The folding legs of a camera drone turn on a 4.96 mm steel axle that lies crosswise under the body, and this part holds the axle's undriven end. The axle's centre is 33.3 mm below the flat underside of a 1.5 mm plate, which has 3.4 mm holes 8 mm ahead of the axle and 12 mm behind it; a leg's bronze bush, with an 11 mm flange, turns against the outer face. For a hard, drifting landing, allow 75 N upward and 150 N fore and aft at the axle; it is used outdoors, and 60 a year are required.

The fore-and-aft load matters most: 150 N at 33.3 mm is 5.0 N m at the plate. The two holes are 20 mm apart, so the screws see about 250 N, or 50 MPa in an M3 thread.

A plate on edge is stiff in that direction. I mill it from flat bar, 6 mm thick, in 6061-T6. The screws come down through the aircraft's plate into threads 8 mm deep in the top edge, with 1.5 mm of metal on each side.

The outline is about 31 mm long at the top, where the moment is greatest, and narrows toward the axle. Round the bore it keeps at least 6 mm from centre to edge, so the bush's flange is backed all round. A slot 21 x 9 mm lightens the middle and leaves legs about 6 mm wide at their narrowest. The bore is reamed to 5 mm, which gives the axle 0.04 mm of play, and is masked when the rest is anodised.

CAD program (CadQuery, mm):

```python
"""Hinge bracket, drawn from the side: x runs backward, y up, and z = 0 is the outer face.

The top edge, which meets the underside of the aircraft's plate, is at y = BOTTOM_Z (-11.7), not at y = 0."""

from math import radians, tan
import cadquery as cq

SHEET = 1.2
MAIN_T = 1.5
BAR = 6
PITCH = {2.5: 0.45, 3: 0.5, 4: 0.7, 6: 1}
M3 = 3
TAP_DEPTH = 8
ARM_GAP = 18
PLATE_Z = ARM_GAP / 2 + SHEET  # how far the upper face of the aircraft's plate lies below y = 0
BOTTOM_Z = -PLATE_Z - MAIN_T
HINGE = (-20, -45)
BRACKET_SCREWS = (-28, -8)
AXLE_D = 5


def drill_depth(d, depth):
    return depth + 2 * PITCH[d]


def tapped(depth=TAP_DEPTH, d=M3):
    """A blind tapped hole below z = 0, with its core drilling."""
    core, floor = (d - PITCH[d]) / 2, drill_depth(d, depth)
    return (
        cq.Workplane("XZ")
        .polyline([(0, 0), (d / 2, 0), (d / 2, -depth), (core, -depth), (core, -floor), (0, -floor - core / tan(radians(59)))])
        .close()
        .revolve(360, (0, 0, 0), (0, 1, 0))
    )


bracket = (
    cq.Workplane("XY")
    .polyline([(BRACKET_SCREWS[0] - 5, BOTTOM_Z), (HINGE[0] - 6, HINGE[1] - 6), (HINGE[0] + 6, HINGE[1] - 6), (BRACKET_SCREWS[1] + 7, BOTTOM_Z)])
    .close()
    .extrude(BAR)
    .edges("|Z")
    .fillet(2.5)
)
bracket = bracket.cut(cq.Workplane("XY").moveTo(*HINGE).circle(AXLE_D / 2).extrude(BAR))
bracket = bracket.cut(cq.Workplane("XY").moveTo(HINGE[0] + 1.5, BOTTOM_Z - 15).slot2D(21, 9, 88).extrude(BAR))

screw_hole = tapped().rotate((0, 0, 0), (1, 0, 0), -90)
for x in BRACKET_SCREWS:
    bracket = bracket.cut(screw_hole.translate((x, BOTTOM_Z, BAR / 2)))

result = bracket
```
